Under the open slit at a robot's waist, a ring should glow evenly and cover the LED strip below it. Heights count from the deck's top, radii from the robot's centre.

The strip is 8 mm wide and 2 mm high, at radius 213. Its 60 LEDs are 22 mm apart. Six M3 threads in the deck lie at radius 202, evenly spaced, with 5 mm spacers on them. The base cover's rim surrounds the ring at radius 237.2; its top is at 8 mm. A laser scanner looks out just above, so the ring may not rise past that rim. The scanner's rubber collar reaches out to radius 188, and some screw heads near radius 192 stand 3.3 mm high.

Expect temperature swings of 20 K and occasional spills. One per robot, 300 robots a year.

Opal acrylic scatters the LEDs' light and is easily laser cut, so the ring is a flat piece of 3 mm sheet. On its 5 mm spacers the top is at 8 mm, level with the cover's rim and below the scanner's view.

A diffuser should lie about as far off as the LEDs are apart. The sheet is only 5 − 2 = 3 mm above them and can't rise, so the present strip's LEDs, 22 mm apart, each show as a bright spot, and until that strip is changed the glow is not even. The strip's designer is therefore asked for a chip-on-board strip of the same section that bends sideways and is coated against spills, with its LEDs at most 3 mm apart. With that strip the light is even all round, though still brightest above the strip; the ring's shape stays the same.

The outside radius is 236.5 mm, leaving a 0.7 mm seam. Over 20 K the ring grows by 236.5 × 0.00007 × 20 = 0.33 mm, so it does not jam in the rim. The screw holes are 4 mm for M3 screws; their 0.5 mm of play takes the 0.28 mm of growth at that radius, so the acrylic is not strained at the holes.

The bore's radius of 196 mm clears the scanner's collar and leaves 4 mm of material inside each hole. The nearby screw heads pass underneath.

CAD program (build123d, mm):

```python
"""Light ring. z = 0 is its underside, 5 mm above the deck's top."""

import math
from build123d import *

PANE = 3  # flat plastic panes
LIGHT_R = 236.5
LIGHT_BORE = 196
LIGHT_SCREW_R = 202
LIGHT_HOLE = 4


def sin(degrees):
    return math.sin(math.radians(degrees))


def cos(degrees):
    return math.cos(math.radians(degrees))


def polar(r, angle, centre=(0, 0)):
    return (centre[0] + r * cos(angle), centre[1] + r * sin(angle))


LIGHT_SCREWS = [polar(LIGHT_SCREW_R, 60 * k) for k in range(6)]


def circles(places, d):
    with BuildSketch() as sketch:
        with Locations(*places):
            Circle(d / 2)
    return sketch.sketch


with BuildPart() as ring:
    with BuildSketch():
        Circle(LIGHT_R)
        Circle(LIGHT_BORE, mode=Mode.SUBTRACT)
        add(circles(LIGHT_SCREWS, LIGHT_HOLE), mode=Mode.SUBTRACT)  # wide, so that the acrylic can grow
    extrude(amount=PANE)

result = ring.part
```
